- Job: hold two slotted photosensors that read a notched disc under a 24-place turntable.
- Datum: the table's axis, with z = 0 at the top of the bed plate. The plate's underside is at z = −4.8, and the floor below it at z = −44.8.
- The disc is 0.76 thick and 112 across, its middle at z = −29.1. One tab on its edge reaches out to a radius of 60.5. One beam must cross the notches at (0, −54), the other the tab's path at (22, −54).
- Each sensor has two M3 screws 19 apart, one above the other, and its beam lies 12 from its mounting face. Sensor and screws go in from the table's side.
- The bed has M4 threads at (0, −78) and (22, −78). The floor has 10 mm holes in line with them.
- At setting-up, both sensors must shift together by at least 1 degree round the table.
- Loads: only the sensors' weight and their leads.
- Dry space, closed by covers. 200 pieces a year.

Two light sensors hang from a plate, so an angle of 1.52 mm steel is enough. It is laser-cut, bent once, tumbled and zinc plated.

The beams lie 12 mm in front of the mounting face, which puts the upright at y = −66. It is 38 wide and carries four M3 clinch nuts, at z = −19.6 and −38.6, so the screws need no nut held behind. It ends at z = −43.6, about 1 mm above the floor.

The foot turns outward, away from the disc, so both M4 screws can be reached through the floor's holes. Its holes are slots, 7.5 x 4.5, lying along x. They let the bracket slide 1.5 mm each way; that is 1.6 degrees for the notches' beam, at a radius of 54, and 1.4 degrees for the tab's, at 58. A sideways slide is nearly a turn round the axis over so short a way, and both sensors keep their spacing.

CAD program (OpenSCAD, mm):

```openscad
// Index bracket.

$fn = 96;

SHIM = 0.76;
MEDIUM = 1.52;
BED_T = 4.76;
BEND_R = 2;
CLEAR = 4.5;   // M4
CLINCH = 4.2;  // M3 shank
PULLEY_TOP = -6;
PULLEY_HUB_L = 7;
PULLEY_FLANGE_T = 1.2;
PULLEY_FACE = 10.3;
PULLEY_Z = PULLEY_TOP - PULLEY_HUB_L - 2 * PULLEY_FLANGE_T - PULLEY_FACE;
SLIT_R = 56;
ORIGIN_ANGLE = 22.5;
SLIT_FLANGE_T = 3;
SLIT_Z = PULLEY_Z - SLIT_FLANGE_T - SHIM;
SENSOR_PITCH = 19;
SENSOR_BEAM = 12;
INDEX_WALL = -SLIT_R - 10;
INDEX_X = [0, round((-INDEX_WALL - SENSOR_BEAM) * tan(ORIGIN_ANGLE))];
INDEX_Z = SLIT_Z + SHIM / 2;
INDEX_TRIM = 3;  // the trim is the bracket's whole slide, which sets the sensors round the table
INDEX_SCREWS = [for (x = INDEX_X) [x, INDEX_WALL - 12]];
INDEX_NUTS = [for (x = INDEX_X, k = [-1, 1]) [x, INDEX_Z + k * SENSOR_PITCH / 2]];
eps = 0.01;

function arc(centre, r, from, to, steps = 24) =
    [for (i = [0:steps])
        let (a = from + (to - from) * i / steps)
        centre + r * [cos(a), sin(a)]];

// The section of the sheet, with one square bend.
module strip(t, wall, bottom, top, end) {
    centre = [wall - t - BEND_R, top - t - BEND_R];
    polygon(concat(
        [[wall, bottom]],
        arc(centre, BEND_R + t, 0, 90),
        [[end, top], [end, top - t]],
        arc(centre, BEND_R, 90, 0),
        [[wall - t, bottom]]
    ));
}

module slot(length, w) {
    hull()
        for (side = [-1, 1])
            translate([side * (length - w) / 2, 0])
                circle(d = w);
}

x0 = INDEX_X[0] - 8;
x1 = INDEX_X[1] + 8;

difference() {
    translate([x0, 0, 0])
        rotate([90, 0, 90])
            linear_extrude(x1 - x0)
                strip(MEDIUM, INDEX_WALL, INDEX_Z - SENSOR_PITCH / 2 - 5, -BED_T, INDEX_WALL - 20);

    for (p = INDEX_NUTS)
        translate([p[0], INDEX_WALL + eps, p[1]])
            rotate([90, 0, 0])
                cylinder(h = MEDIUM + 2 * eps, d = CLINCH);

    for (p = INDEX_SCREWS)
        translate([p[0], p[1], -BED_T - MEDIUM - eps])
            linear_extrude(MEDIUM + 2 * eps)
                slot(CLEAR + INDEX_TRIM, CLEAR);
}
```
